Circuit board of a hobby servo: it compares the receiver's pulse with a potentiometer and drives a 6 V, 0.6 A motor. Datum: middle of the case, x toward the motor end.
- Recess 38.9 x 18.3; screw sleeves fill its corners, with 2.4 mm rounded inner edges about screws on 35.2 x 14.6. The case clamps the long edges.
- Motor above, x 10.4, with 0.1 mm of room: rear boss 4.5 across, 0.8 high; tags 1.2 x 0.3 at y ±6.
- Potentiometer legs, 0.4 x 0.7, at x -1.8, y 0 and ±2.5; 13 mm of height beneath it, but 11.4 under the heads of its two screws at x -4, y ±5.7. Under the board, 1.3 mm.
- Lead: three 1.2 mm cores entering at x -18.1, centred 0.4 below the board's top, soldered on top.
- Neutral is adjusted from below before closing.
- 300,000 a year.

Motor and potentiometer solder straight into the board, so their positions fix its holes: 1.5 mm for the tags and 1.1 mm for the legs, loose enough to drop over pointed ends. It is 0.8 mm FR4 with two copper layers and plated holes.

With 0.1 mm under the motor, nothing can stand there, and the motor's rear boss sinks into a 5 mm hole. The tall servo chip goes under the potentiometer instead. It stands on edge in 14 staggered holes near one long side, which leaves the middle free for legs and lead. The flat motor bridge goes on the underside.

At the lead's end the board stops at x -16.2, and a rounded bay lets the cores climb from their entry to the top face. Their pads are 2 mm apart. A 3.2 mm hole gives a screwdriver access to the neutral trimmer from below. The corner notches clear the sleeves by 0.15 mm.

CAD program (build123d, mm):

```python
"""Board."""

from build123d import *

WALL = 1
FIT = 0.08
BOARD_T = 0.8
REBATE_L, REBATE_W = 38.9, 18.3  # takes the board and the bottom case's corner sleeves
SCREW_GRID = (35.2, 14.6)
SLEEVE_R = 2.4  # round the screws at the board's level
STAGES = [(0.3, 9, 51, 0.4), (0.3, 10, 50, 0.4), (0.5, 8, 28, 0.3), (0.6, 11, 27, 0.25)]  # 243 to 1 in all
CENTRES = [module * (pinion + wheel) / 2 for module, pinion, wheel, _ in STAGES]
OUTPUT_X = -10
CENTRE_X = OUTPUT_X + CENTRES[3]
MOTOR_X = CENTRE_X + CENTRES[0]  # the second shaft stands above the motor
POT_LEG_X = 8.2
POT_LEG_PITCH = 2.5
MOTOR_TAG_SPAN = 12
BOARD_L, BOARD_W = REBATE_L - 2 * FIT, REBATE_W - 2 * FIT
BOARD_NOTCH_R, BOARD_END_X, BOARD_BAY = SLEEVE_R + 0.15, -16.2, (3.6, 5.8)  # the lead climbs onto the board in the bay
LEAD_PAD_X, LEAD_PAD_PITCH = -13, 2
LEAD_HOLE, POT_HOLE, TAG_HOLE, REAR_BOSS_HOLE = 0.9, 1.1, 1.5, 5
TRIMMER_AT, TRIMMER_HOLE = (-10.3, -5.7), 3.2  # neutral is set through this hole before the bottom is closed
CHIP_AT = (-14.5, 5.46)
CHIP_PITCH = 1.27
CHIP_HOLE = 0.75
MOTOR_TAGS = [(MOTOR_X, side * MOTOR_TAG_SPAN / 2) for side in (-1, 1)]
POT_LEGS = [(OUTPUT_X + POT_LEG_X, k * POT_LEG_PITCH) for k in (-1, 0, 1)]
CHIP_PINS = [(CHIP_AT[0] + k * CHIP_PITCH, CHIP_AT[1] + k % 2 * 2 * CHIP_PITCH) for k in range(14)]
LEAD_PADS = [(LEAD_PAD_X, k * LEAD_PAD_PITCH) for k in (-1, 0, 1)]


def level(z):
    return Plane.XY.offset(z)


def corner_blocks(radius, z):
    """Four blocks that reach from a radius inside each case screw out past the corner."""
    size = 8
    with BuildSketch(level(z)) as blocks:
        with GridLocations(SCREW_GRID[0] + size - 2 * radius, SCREW_GRID[1] + size - 2 * radius, 2, 2):
            RectangleRounded(size, size, radius)
    return blocks.sketch


def board_outline():
    notches = corner_blocks(BOARD_NOTCH_R, 0)
    with BuildSketch() as outline:
        Rectangle(BOARD_L, BOARD_W)
        add(notches, mode=Mode.SUBTRACT)
        with Locations((BOARD_END_X, 0)):
            Rectangle(BOARD_L, BOARD_W, align=(Align.MAX, Align.CENTER), mode=Mode.SUBTRACT)
            RectangleRounded(*BOARD_BAY, WALL, mode=Mode.SUBTRACT)
        with Locations((MOTOR_X, 0)):
            Circle(REAR_BOSS_HOLE / 2, mode=Mode.SUBTRACT)
    return outline.sketch


with BuildPart() as board:
    extrude(board_outline(), BOARD_T)
    for places, diameter in (
        (CHIP_PINS, CHIP_HOLE), (LEAD_PADS, LEAD_HOLE), (POT_LEGS, POT_HOLE), (MOTOR_TAGS, TAG_HOLE), ([TRIMMER_AT], TRIMMER_HOLE),
    ):
        with Locations(*places):
            Hole(diameter / 2)

result = board.part
```
